A steering ball joint needs a lining between its steel ball and steel housing. Datum: ball centre, Z toward the stud.

- Ball: 25 mm, with a flat at Z = -12. Its round surface ends 38° from the stud's axis, where the neck's radius begins.
- The stud turns all round and tilts up to 23° every way.
- Housing: a 28 mm bore, spherical from Z = 0 up to a 22 mm throat. Below Z = 0 it opens to 28.2 mm at Z = -9.7. Ball and lining go in from that end together.
- A steel cover with a spherical dish, 14 mm in radius about the datum, closes the back and presses on the lining.
- Loads: 3,000 N sideways, 1,000 N along Z, both ways.
- Play along Z at most 0.3 mm; turning torque at most 5 Nm.
- Greased once, for life; water must not creep in from the back. -30 to +70 °C.
- Number needed: 60,000 a year.

Acetal slides well on greased steel and moulds to close sizes. The wall is 1.5 mm, which just fills the gap, so the bore backs it without clamping the ball.

The mouth lies 61° from the stud: 38° plus 23° of tilt, so its edge never rides onto the neck's radius. That makes it 21.9 mm wide, and snapping it over the ball would stretch it 14%. Six slits therefore divide it into fingers, moulded straight so that they leave the core, and folded in once the ball is there. The slits are moulded as vees to stay open after folding.

The floor is moulded 0.1 mm thicker than its gap. Closing the cover on it takes up the play and gives the preload. A 0.15 mm deep channel frees the equator, and six grooves carry grease from the slits to the pocket under the ball.

Only the skirt at the back, which has no ball behind it, is a press fit, to seal: it is moulded 0.28 mm over the bore on the diameter, and 0.08 mm of that is left as fitted. This is too little for frost. From 20 to -30 °C acetal shrinks about 0.14 mm more than steel across 28.2 mm, so the skirt alone can't be trusted to keep water out. A thin bead of neutral-curing silicone sealant, which doesn't corrode steel, therefore goes all round between the cover's rim and the housing. Both are wiped free of grease first, and the cover is closed while the bead is wet, so that it doesn't hold the rim off the housing.

The part in CadQuery (millimetres):

```python
"""Seat. closed=False gives it as moulded: fingers straight, skirt oversize, the cup's floor at its full thickness."""

from math import cos, radians, sin, sqrt, tan
import cadquery as cq

BALL_D = 25
BORE_D = 28
STEP = -10
BORE_FLARE = 0.1  # the bore opens toward the back by the seat's draft
BORE_LEAD = 0.3
SEAT_WALL = (BORE_D - BALL_D) / 2  # it fills the gap and no more, so the bore doesn't clamp the ball
SEAT_SNUG = 0.02  # the ball stretches the seat so much on the diameter, until it lies on the bore
CUP_OVER = 0.1  # the cup's floor is moulded so much thicker: closing the cover on it gives the preload
CUP_BITE = 0.04  # what is left of that once the seat has settled: the cover's dish is sprung by it
SKIRT_PRESS, SKIRT_OVER = 0.08, 0.2  # tight in the bore on the diameter as fitted, and more as moulded; in frost the sealant round the cover keeps water out
SKIRT_WALL, SKIRT_ROOT, SKIRT_END, SKIRT_R = 1.2, -7.5, STEP + BORE_LEAD, 0.5
SEAT_MOUTH = 61  # degrees from the stud
SLITS, SLIT_WIDTH, CHANNEL_DEPTH, MOULD_DRAFT = 6, 1.5, 0.3, 0.6
SLIT_FLARE = 8  # the slits are moulded as vees, so they stay open when the fingers are folded
BAND_R, BAND_DEPTH = 6.5, 0.15  # a grease channel frees the ball's equator, where a thick wall would bind


def slope(angle):
    return tan(radians(angle))


def polar(radius, angle):
    return radius * cos(radians(angle)), radius * sin(radians(angle))


closed = True

inner = (BALL_D - SEAT_SNUG) / 2
outer, draft = inner + SEAT_WALL, slope(MOULD_DRAFT)
finger = round((inner + outer) / 2 * radians(90 - SEAT_MOUTH), 1)
over, floor, flare = (0, CUP_BITE, MOULD_DRAFT) if closed else (SKIRT_OVER, CUP_OVER, SLIT_FLARE)
skirt_r = (BORE_D + SKIRT_PRESS + over) / 2 + BORE_FLARE

# A slit between two fingers, which runs on as a grease channel to the pocket under the ball
slit_top = SLIT_WIDTH / 2 + BORE_D / 2 * slope(flare)
slit = (
    cq.Workplane("YZ", origin=(inner / 2, 0, 0))
    .polyline([(-SLIT_WIDTH / 2, 0), (SLIT_WIDTH / 2, 0), (slit_top, BORE_D / 2), (-slit_top, BORE_D / 2)])
    .close()
    .extrude(BORE_D)
    .edges("|X")
    .edges("<Z")
    .fillet(SLIT_WIDTH / 2 - 0.1)
)
channel = (
    cq.Workplane("XY")
    .transformed(rotate=(0, -10, 0))
    .moveTo(inner + CHANNEL_DEPTH - SLIT_WIDTH / 2, 0)
    .circle(SLIT_WIDTH / 2)
    .revolve(87, (0, 0, 0), (0, 1, 0))
)
slit = slit.union(channel)

# Cup, whose floor lies in the cover's dish, and skirt
root_y = SKIRT_ROOT - SKIRT_R
root_x = sqrt((outer + SKIRT_R) ** 2 - (root_y + floor) ** 2)
root_scale = outer / (outer + SKIRT_R)
cup_x, cup_y = polar(outer, -60)
profile = (
    cq.Workplane("XZ")
    .moveTo(0, -outer - floor)
    .threePointArc((cup_x, cup_y - floor), (root_x * root_scale, (root_y + floor) * root_scale - floor))
    .tangentArcPoint((root_x, SKIRT_ROOT), relative=False)
    .lineTo(skirt_r - SKIRT_WALL - SKIRT_R, SKIRT_ROOT)
    .tangentArcPoint((skirt_r - SKIRT_WALL, root_y), relative=False)
    .lineTo(skirt_r - SKIRT_WALL, SKIRT_END)
    .lineTo(skirt_r, SKIRT_END)
    .lineTo(outer + BORE_FLARE * SKIRT_ROOT / SKIRT_END, SKIRT_ROOT)
    .lineTo(outer, 0)
)
# Fingers
band_c = inner + BAND_DEPTH - BAND_R
band_x = (inner**2 - BAND_R**2 + band_c**2) / (2 * band_c)
band_y = sqrt(inner**2 - band_x**2)
if closed:
    mouth = 90 - SEAT_MOUTH
    profile = (
        profile.threePointArc(polar(outer, mouth / 2), polar(outer, mouth))
        .lineTo(*polar(inner, mouth))
        .threePointArc(polar(inner, 0.75 * mouth), (band_x, band_y))
    )
else:
    reach = inner - band_c
    band_top = (sqrt(BAND_R**2 * (1 + draft**2) - reach**2) - reach * draft) / (1 + draft**2)
    profile = (
        profile.lineTo(outer - finger * draft, finger)
        .lineTo(inner + finger * draft, finger)
        .lineTo(inner + band_top * draft, band_top)
    )
# Grease channel round the equator
seat = (
    profile.threePointArc((inner + BAND_DEPTH, 0), (band_x, -band_y))
    .threePointArc(polar(inner, -45), (0, -inner))
    .close()
    .revolve(360, (0, 0, 0), (0, 1, 0))
)

slits = [slit.val().rotate(cq.Vector(0, 0, 0), cq.Vector(0, 0, 1), i * 360 / SLITS) for i in range(SLITS)]

result = cq.Workplane(obj=seat.val().cut(*slits).clean())
```
